- Covers the toothed belt that drives a robot's elbow, on the outside of the upper arm.
- Datum: the elbow axis on the arm's machined rim.
- The rim's outer edge is a 45.6 mm radius round the datum, running down into a body 97.2 mm wide that ends 220 mm below. Its lower corners have a 26 mm radius.
- The rim has six M4 threads for the cover, in pairs: 40.1 mm to each side at 1.8 mm above the datum, 42.7 mm at 102.1 mm below it, and 41.5 mm at 202 mm below it.
- Two pulleys, 38 mm over their flanges, stand at the datum and 175 mm below it. Both end 13 mm outside the rim, and the lower one can shift 1.5 mm for tensioning.
- A flat rubber gasket takes up 0.8 mm.
- No working load, but knocks and wash-down to IP67.
- It comes off whenever the belt is checked.
- Quantity: 3,000 a year.

The pulleys set the depth. I make the cover 17.2 mm high with a 2.5 mm wall; on its gasket the inside lies 15.5 mm from the rim, 2.5 mm clear of the pulleys.

Sheet metal would need a drawn dish with a flat sealing rim and local screw seats. Die-cast A380 gives all three in one shot, and only the rim is faced and drilled.

The outline follows the arm's edge. The sides lean in by 14 degrees, far more than release needs, and end in a 7 mm bevel, so the cover sheds knocks and water. There is still ample room beside the pulleys.

Six M4 screws sit in open notches, about 100 mm apart along the sides. Each clamps 7 mm of metal and can be reached straight from outside.

The model, in build123d:

```python
"""Fork belt cover.

y runs up the arm, and the elbow axis is at x = 0, y = 400. z = 0 is the cover's own rim, 0.8 mm outside the arm's.
"""

import math
from functools import cache
from typing import NamedTuple
from build123d import *

class Holes(NamedTuple):
    """Like holes that start at points on a face; out is the face's normal."""
    points: list
    out: Vector
    d: float
    depth: float
    kind: str = "plain"  # plain, blind, reamed, tapped (blind) or threaded (through)


class Cover(NamedTuple):
    """A dished cover with its rim on z = 0. An outline is a run of corner circles (x, y, r), anticlockwise."""
    corners: tuple
    inset: float
    height: float
    bevel: float
    screws: tuple
    screw: int
    wall: float = 2.5
    seat: float = 5
    slope: float = 3
    foam: bool = False

    @property
    def gasket(self):
        return FOAM if self.foam else GASKET

    @property
    def gap(self):
        return FOAM_GAP if self.foam else GASKET_GAP


def oblong(x0, x1, y0, y1, r):
    return (x1 - r, y1 - r, r), (x0 + r, y1 - r, r), (x0 + r, y0 + r, r), (x1 - r, y0 + r, r)


def holes(frame, z, spots, d, depth, kind="plain", side=1):
    return Holes([frame.from_local_coords((u, v, z)) for u, v in spots], frame.z_dir * side, d, depth, kind)


UPPER_ARM = 400
DRAFT = 1
POCKET_DRAFT = 2
RIM_STOCK = 0.5
GASKET = 1
GASKET_GAP = 0.8
FOAM = 1.5
FOAM_GAP = 1
DRILL_POINT = 140
THREAD = {2: 0.4, 2.5: 0.45, 3: 0.5, 4: 0.7, 5: 0.8, 6: 1, 8: 1.25, 10: 1.5, 12: 1.75, 16: 1.5}
CLEAR = {2: 2.4, 2.5: 2.9, 3: 3.4, 4: 4.5, 5: 5.5, 6: 6.6, 10: 11}
HEAD = {2: 3.8, 2.5: 4.5, 3: 5.5, 4: 7, 5: 8.5, 6: 10, 8: 13, 10: 16}  # ISO 4762
ARM_HALF = 50.5
FORK_R = 47.5
FORK_CORNER = 28
FORK_END = 178
FORK_KNEE = 280
FORK = ((0, UPPER_ARM, FORK_R), *oblong(-ARM_HALF, ARM_HALF, FORK_END, FORK_KNEE + FORK_CORNER, FORK_CORNER)[1:], (ARM_HALF - FORK_CORNER, FORK_KNEE, FORK_CORNER))
FORK_COVER = Cover(FORK, 1.9, 29.2, 7, ((44, 402), (-44, 402), (-46, 298), (-44, 197), (44, 197), (46, 298)), 4, seat=7, slope=14)
FORK_BELT_COVER = FORK_COVER._replace(height=17.2)


def outline(corners, inset=0.0):
    """The face inside a taut line round corner circles."""
    circles = [(Vector(x, y), r - inset) for x, y, r in corners]
    if len(circles) == 1:
        return Face(Wire.make_circle(circles[0][1], Plane(circles[0][0])))
    normals = []
    for (a, ra), (b, rb) in zip(circles, circles[1:] + circles[:1]):
        normals.append((b - a).normalized().rotate(Axis.Z, -math.degrees(math.acos((ra - rb) / (b - a).length))))
    edges = []
    for k, (centre, r) in enumerate(circles):
        before, after = normals[k - 1], normals[k]
        sweep_angle = math.degrees(math.atan2(before.cross(after).Z, before.dot(after))) % 360
        following, following_r = circles[(k + 1) % len(circles)]
        edges.append(Edge.make_three_point_arc(centre + before * r, centre + before.rotate(Axis.Z, sweep_angle / 2) * r, centre + after * r))
        edges.append(Edge.make_line(centre + after * r, following + after * following_r))
    return Face(Wire(edges))


def polygon(points):
    return Face(Wire.make_polygon(points))


def prism(face, frame, z0, z1, taper=0.0, edge=0.0):
    """A face pushed from z0 to z1 of a frame, narrowing by taper, with its far edge rounded."""
    way = frame.z_dir * math.copysign(1, z1 - z0)
    start = frame.offset(z0) * face
    if start.normal_at().dot(way) < 0:
        start = -start
    with BuildPart() as body:
        extrude(start, abs(z1 - z0), dir=way)
        if taper:
            sides = [f for f in body.faces() if abs(f.normal_at().dot(way)) < 0.5]
            draft(sides, Plane(frame.offset(z0).origin, z_dir=way), taper)
        if edge:
            fillet(body.faces().sort_by(Axis((0, 0, 0), way))[-1].edges(), edge)
    return body.part


def rod(d, frame, z0, z1, taper=0.0, edge=0.0):
    return prism(outline(((0, 0, d / 2),)), frame, z0, z1, taper, edge)


def turned(steps, frame=Plane.XY):
    """A half section of (diameter, z) points, revolved about the frame's z."""
    section = polygon([frame.from_local_coords((d / 2, 0, z)) for d, z in steps])
    with BuildPart() as body:
        revolve(section, Axis(frame.origin, frame.z_dir))
    return body.part


def pilot_depth(pattern):
    """How deep the drill's full diameter goes."""
    return pattern.depth + (3 * THREAD[pattern.d] if pattern.kind == "tapped" else 0)


def drill_point(d):
    return d / 2 / math.tan(math.radians(DRILL_POINT / 2))


def drill(*patterns):
    """Cuts hole patterns from the part being built."""
    for pattern in patterns:
        steps = [(0, 0), (pattern.d, 0), (pattern.d, -pattern.depth), (0, -pattern.depth)]
        if pattern.kind == "tapped":
            core, floor = pattern.d - THREAD[pattern.d], -pilot_depth(pattern)
            steps[-1:] = [(core, -pattern.depth), (core, floor), (0, floor - drill_point(core))]
        elif pattern.kind == "blind":
            steps[-1] = (0, -pattern.depth - drill_point(pattern.d))
        add([turned(steps, Plane(point, z_dir=pattern.out)) for point in pattern.points], mode=Mode.SUBTRACT)


def face_off(*frames):
    """Takes off all that stands above each frame."""
    for frame in frames:
        add(rod(1200, frame, 0, 40), mode=Mode.SUBTRACT)


@cache
def rim_screws(cover):
    """Each rim screw's place, and the way from there to the cover's edge."""
    edge = outline(cover.corners, cover.inset).outer_wire()
    line = outline(cover.corners, cover.inset + cover.screw / 2 + 3.5).outer_wire()
    spots = [line.closest_points(Vector(*near))[0] for near in cover.screws]
    return [(Vector(round(spot.X, 1), round(spot.Y, 1)), (edge.closest_points(spot)[0] - spot).normalized()) for spot in spots]


def rim_spots(cover):
    return [(spot.X, spot.Y) for spot, _ in rim_screws(cover)]


def rim_lugs(cover, r):
    """A tongue round each rim screw, running out past the edge."""
    return [outline(((spot.X, spot.Y, r), ((spot + way * 12).X, (spot + way * 12).Y, r + 1))) for spot, way in rim_screws(cover)]


def dome(cover, wall, bottom):
    """The outside of a cover, or with wall its inside."""
    slope = math.tan(math.radians(cover.slope))
    with BuildPart() as body:
        add(prism(outline(cover.corners, cover.inset + wall + bottom * slope), Plane.XY, bottom, cover.height - wall, cover.slope))
        chamfer(body.edges().group_by(Axis.Z)[-1], cover.bevel - 0.6 * wall)
        creases = [e for e in body.edges() if e.bounding_box().size.Z < 0.01 and e.center().Z > 0]
        fillet(creases, cover.bevel * 0.7 - wall * 0.6)
    return body.part


def cover_forms(cover):
    """The outer body of a die-cast cover, with its screw notches, and the room inside it."""
    notch, top = HEAD[cover.screw] / 2 + 0.7, cover.height + 1
    mouth = notch + (top - cover.seat) * math.tan(math.radians(POCKET_DRAFT))
    with BuildPart() as outer:
        add(dome(cover, 0, -RIM_STOCK))
        add([prism(lug, Plane.XY, top, cover.seat, POCKET_DRAFT, 0.6) for lug in rim_lugs(cover, mouth)], mode=Mode.SUBTRACT)
        add([rod(cover.screw, Plane(spot), cover.seat + 1, -1, DRAFT) for spot, _ in rim_screws(cover)], mode=Mode.SUBTRACT)
    with BuildPart() as room:
        add(dome(cover, cover.wall, -2))
        add([prism(lug, Plane.XY, -3, cover.height, -POCKET_DRAFT) for lug in rim_lugs(cover, notch + cover.wall - 0.5)], mode=Mode.SUBTRACT)
    return outer.part, room.part


def cover_holes(cover):
    return holes(Plane.XY, 0, rim_spots(cover), CLEAR[cover.screw], cover.seat, side=-1)


def finished_cover(forms, *patterns):
    outer, room = forms
    with BuildPart() as part:
        add(outer)
        add(room, mode=Mode.SUBTRACT)
        face_off(Plane.XY.reverse())
        drill(*patterns)
    return part.part


result = finished_cover(cover_forms(FORK_BELT_COVER), cover_holes(FORK_BELT_COVER))
```
